In a toy's battery bay this part links the plus pole of one AA cell to the minus pole of its neighbour. Take the point midway between the two cell axes as datum, in mm: the axes lie 7.45 to each side. A coil spring, 5.2 across in 0.5 wire, is soldered on for the minus pole and presses with up to 7.5 N. The part slides up from below into a slot 27.6 wide and 0.65 deep in the bay's end wall. The bay's roof starts 7.6 above the datum, is 1.5 thick, and has an opening of 3.2 x 1.2 above the middle; the door's ribs come to 7.3 below. The current reaches 2.5 A for moments. The part must stay put while the cells are changed. Three go into each toy, so 300,000 a year.

A flat plate is enough, since the wall behind takes the spring's force. I stamp it from 0.3 mm steel strip and nickel plate it, so that it resists rust and takes solder. Steel conducts worse than brass, but over 14.9 mm of a section 14.6 x 0.3 mm it is about 0.4 mΩ, or 1 mV at 2.5 A.

The plate is 27.3 mm wide, which leaves 0.3 mm in the slot, and 14.6 mm high. Two dimples stand 0.8 mm proud on the cell axes. One meets the plus pole with a crown 2.4 mm across. The other is 4.0 mm wide at its foot and centres the spring, whose bore is 4.2 mm. Because both dimples are alike, the spring can sit on either.

A tag 2.6 mm wide passes through the roof and is folded over by 60 degrees above it, so the plate can't drop out with the door open. The corners are rounded by 0.8 mm.

CAD program (FreeCAD, mm):

```python
"""Bridge contact. x runs up from the middle of the plate's lower edge, 7.3 below the datum; y runs across, and z from the plate's back toward the cells."""

from math import radians, tan

import FreeCAD as App
import Part
from FreeCAD import Vector

BOTTOM = 8.5
WALL = 1.6
FLOOR = BOTTOM + WALL
CELL_PITCH = 14.9
CELL_Z = FLOOR + 9.8
BAY_TOP = CELL_Z + 7.6
BAY_WALL = 1.5
STRIP = 0.3
CONTACT_HEIGHT = 14.6
CONTACT_STEM = 2.2
CONTACT_CORNER = 0.8
DIMPLE_D, DIMPLE_HEIGHT = 2.4, 0.8
TAG_WIDTH, TAG_LENGTHS, TAG_FOLD = 2.6, {1: 3.6, 2: 2}, 60
TAG_ROOT = BAY_TOP + BAY_WALL - CELL_Z + CONTACT_HEIGHT / 2 - 0.1


def peg(d, z0, z1, draft):
    """A drafted round, d across at z0 and narrowing toward z1."""
    return Part.makeCone(d / 2, d / 2 - abs(z1 - z0) * tan(radians(draft)), z1 - z0, Vector(0, 0, z0))


def contact_width(cells):
    return cells * CELL_PITCH - CONTACT_STEM - 0.3


def dimple_places(cells):
    return [(k - (cells - 1) / 2) * CELL_PITCH for k in range(cells)]


def upright_edges(shape, x_min):
    """The edges along Z that lie beyond x_min."""
    return [e for e in shape.Edges
            if e.BoundBox.ZLength > STRIP / 2 and e.CenterOfMass.x > x_min]


cells = 2
fold = TAG_FOLD

r, length = DIMPLE_D / 2, TAG_LENGTHS[cells]
bend, across = Vector(TAG_ROOT, 0, -STRIP), Vector(0, 1, 0)

end = Part.makeBox(length, TAG_WIDTH, STRIP, Vector(TAG_ROOT, -TAG_WIDTH / 2, 0))
end = end.makeFillet(CONTACT_CORNER, upright_edges(end, TAG_ROOT + length / 2))
end.rotate(bend, across, fold)

width = contact_width(cells)
plate = Part.makeBox(CONTACT_HEIGHT, width, STRIP, Vector(0, -width / 2, 0))
plate = plate.makeFillet(CONTACT_CORNER, upright_edges(plate, -1))
plate = plate.fuse(Part.makeBox(TAG_ROOT, TAG_WIDTH, STRIP, Vector(0, -TAG_WIDTH / 2, 0))).removeSplitter()

root = max(plate.Faces, key=lambda f: f.CenterOfMass.x)
plate = plate.multiFuse([root.revolve(bend, across, fold), end])

places = [Vector(CONTACT_HEIGHT / 2, y, 0) for y in dimple_places(cells)]
bump = peg(2 * (r + DIMPLE_HEIGHT), STRIP, STRIP + DIMPLE_HEIGHT, 45)
hollow = peg(2 * (r + DIMPLE_HEIGHT), 0, DIMPLE_HEIGHT, 45)
plate = plate.multiFuse([bump.translated(p) for p in places])
for p in places:
    plate = plate.cut(hollow.translated(p))

result = plate.removeSplitter()
Part.show(result)
```
